The rear ends of a drone's two skid rails need closing and must survive being the first thing to touch the ground. Each rail is a 20 mm square aluminium tube with an 18 mm square bore. From the rail's end face there is free space behind, above and to the sides; below, the part may not reach under the rail, which lies flat on the ground. With the tail low, one end can take half the landing load, 205 N upward. Dust and stones are normal, and 80 a year are required.

The cap is a small heel on a plug. PA12 is tough, slides over stones without cutting, and can be sintered hollow in one piece.

The heel is 20 mm long and 23 mm square, level with the rail underneath, so the rail still lies flat. It stands 1.5 mm proud at each side and 3 mm on top, and covers the tube's cut edge there. Edges have 2.5 mm rounds to ride over stones.

If 205 N acts at the far end, the plug's root sees 205 × 20 = 4100 N mm. The plug is 17.6 mm square with rounded edges and a 14 mm hole, but the heel's lower round leaves the plug's bottom 1.3 mm unjoined at the root. The section there is about 480 mm³, so the stress is 8.5 MPa, well within PA12's strength. It reaches 18 mm into the rail with 0.2 mm per side for glue, and has a 1 mm lead-in.

The heel's walls are 2 to 2.5 mm. Its hollow opens through the plug's hole, which lets the powder out before bonding.

The part in FreeCAD (millimetres):

```python
"""Rail cap."""

import FreeCAD as App
import Part
from FreeCAD import Vector

SLIDE = 0.4
TUBE = 20
TUBE_WALL = 1
TUBE_CORNER = 2
RAIL_CAP = 20
PLUG_IN = 18
Y = Vector(0, 1, 0)


def block(x, y, z):
    """A box between two x, two y and two z."""
    return Part.makeBox(x[1] - x[0], y[1] - y[0], z[1] - z[0], Vector(x[0], y[0], z[0]))


def about(middle, size):
    return middle - size / 2, middle + size / 2


PLUG = TUBE - 2 * TUBE_WALL - SLIDE


def tube_plug():
    """A plug along y from 0 that enters a skid tube, with a lead-in."""
    plug = block(about(0, PLUG), (0, PLUG_IN), about(TUBE / 2, PLUG))
    plug = plug.makeFillet(TUBE_CORNER, [e for e in plug.Edges if e.BoundBox.YLength > PLUG_IN / 2])
    return plug.makeChamfer(1, [e for e in plug.Edges if e.CenterOfMass.y > PLUG_IN - 0.01])


cap = block(about(0, TUBE + 3), (-RAIL_CAP, 0), (0, TUBE + 3))
cap = cap.makeFillet(2.5, cap.Edges)
cap = cap.fuse(tube_plug()).removeSplitter()
cap = cap.cut(Part.makeCylinder(14 / 2, PLUG_IN + 3, Vector(0, -3, TUBE / 2), Y))
cap = cap.cut(block(about(0, TUBE - 2), (2 - RAIL_CAP, -2), (2.5, TUBE + 0.5)))  # hollow

result = cap.removeSplitter()
Part.show(result)
```
